This is the outermost arm on each side of a tabletop scissor lift. It carries three pins, 5 mm across inside the arm, that turn in the neighbouring parts, on one line at −48, 0 and +48 mm, all pointing inward. The foot's pin has a shoulder that meets the inner face and a stub 3.2 mm long. The middle pin comes from outside, with a head 9 mm across and 1.4 mm thick that shouldn't stand proud. The upper pin must enter by exactly 3.2 mm. All three have to stay fast in the arm. When a hand leans on the lift, the middle is bent by 564 N mm, with 69 N along the arm. Two are needed in the year, for a dry room.

The pins turn elsewhere, so here they can be glued. That is done on the bench, away from the running fits.

A flat bar does the job: 12 mm wide, 4 mm thick, with round ends. Foot and middle have through holes drilled to 5.2 mm in a jig. The upper hole is blind, 3.2 mm deep from the inner face, so its bottom sets the pin's depth without a gauge; 0.8 mm of wall stays behind it. It is left as printed, since nothing turns in it.

The middle pin's head sinks into a seat 9.3 mm across and 1.4 mm deep. That makes the middle the weakest section, with a modulus of 75 mm³. It sees 7.5 MPa in bending and 3 MPa from the push, low for PLA loaded along its layers. The arm is therefore printed flat and solid, with the head's seat upward so that it needs no support.

The part in CadQuery (millimetres):

```python
"""Outer arm. Its three pins are glued in on the bench, so that no glue comes near a running fit."""

import cadquery as cq

SEAT_PLAY = 0.15  # a side, in a glued pocket
LEAD_IN = 0.4  # chamfer of holes, pin ends and bed edges
PIN_HOLE = 5.2  # foot and middle are drilled, the blind upper hole is left as printed
ARM_L, ARM_W, ARM_T = 96, 12, 4  # between the end holes, width, thickness
HEAD_D, HEAD_T = 9, 1.4  # centre pin
STUB_L = 3.2  # of slider pin and hinge pin, in the outer arm
OUTER_HOLES = (-ARM_L / 2, 0)


def lead_in(part, d, size=LEAD_IN):
    """Chamfers all rims of that diameter that lie in a level face."""
    rims = part.faces("|Z").edges("%CIRCLE").filter(lambda e: abs(e.radius() - d / 2) < 0.01)
    return rims.chamfer(size)


def arm_blank(holes):
    """The foot lies at -x, the head at +x."""
    return (
        cq.Workplane("XY")
        .slot2D(ARM_L + ARM_W, ARM_W)
        .pushPoints([(x, 0) for x in holes])
        .circle(PIN_HOLE / 2)
        .extrude(ARM_T)
    )


arm = lead_in(arm_blank(OUTER_HOLES), PIN_HOLE)
arm = (
    arm.faces(">Z")
    .workplane(origin=(0, 0, ARM_T))
    .hole(HEAD_D + 2 * SEAT_PLAY, HEAD_T)
    .faces("<Z")
    .workplane(origin=(ARM_L / 2, 0, 0))
    .cskHole(PIN_HOLE, PIN_HOLE + 2 * LEAD_IN, 90, STUB_L)
)

result = arm
```
